The electronics box of our walking robot needs a lid. The box is 162 × 270 mm outside with 5 mm corner radii, and open over 150 × 265 mm. From the middle of its top face, it has M2.5 threads, 5.4 mm deep, at (±76.5, ±130.5) and (±77.2, 0).

People press on the robot's back by hand, with 50 N at the middle, and carry it under the arm, so nothing should catch a palm or sleeve. The lid comes off whenever a fuse is changed. It need not seal. Keep it light. Five a year.

A flat plate does this. I choose 2.5 mm of 6061. Taking a strip 80 mm wide, about a hand, across the 150 mm opening, 50 N gives 50 × 150 / 4 = 1,875 N·mm. That is 22 MPa and about 0.5 mm of sag, far below yield.

The screws set the lower limit on thickness. Countersunk M2.5 heads are about 1.55 mm deep, so a 1.5 mm plate could not sink them. Here they lie flush with nearly 1 mm of plate below.

The outline follows the box, and the upper edge has a 0.8 mm chamfer for the hands. Outline, holes and countersinks are milled in one clamping, with no tool to pay off over five pieces.

The part in build123d (millimetres):

```python
"""Lid."""

from build123d import *

BODY_W = 162
BODY_L = 270
BODY_R = 5
LID_T = 2.5
LID_EDGE = 0.8
LID_SCREWS = [(i * (BODY_W / 2 - 4.5), j * (BODY_L / 2 - 4.5)) for i in (1, -1) for j in (1, -1)] + [(i * (BODY_W / 2 - 3.8), 0) for i in (1, -1)]
SCREWS = {1.6: (0.35, 1.8, 3.3), 2: (0.4, 2.2, 4.1), 2.5: (0.45, 2.7, 4.8), 3: (0.5, 3.4, 6), 4: (0.7, 4.5, 7.5)}


def countersunk(face, points, size, depth):
    """For ISO 10642 heads."""
    with Locations(face):
        with Locations(*points):
            CounterSinkHole(SCREWS[size][1] / 2, 1.12 * size, depth, counter_sink_angle=90)


with BuildPart() as part:
    with BuildSketch():
        RectangleRounded(BODY_W, BODY_L, BODY_R)
    extrude(amount=LID_T)
    chamfer(part.edges().group_by(Axis.Z)[-1], LID_EDGE)
    countersunk(Plane.XY.offset(LID_T), LID_SCREWS, 2.5, LID_T)

result = part.part
```
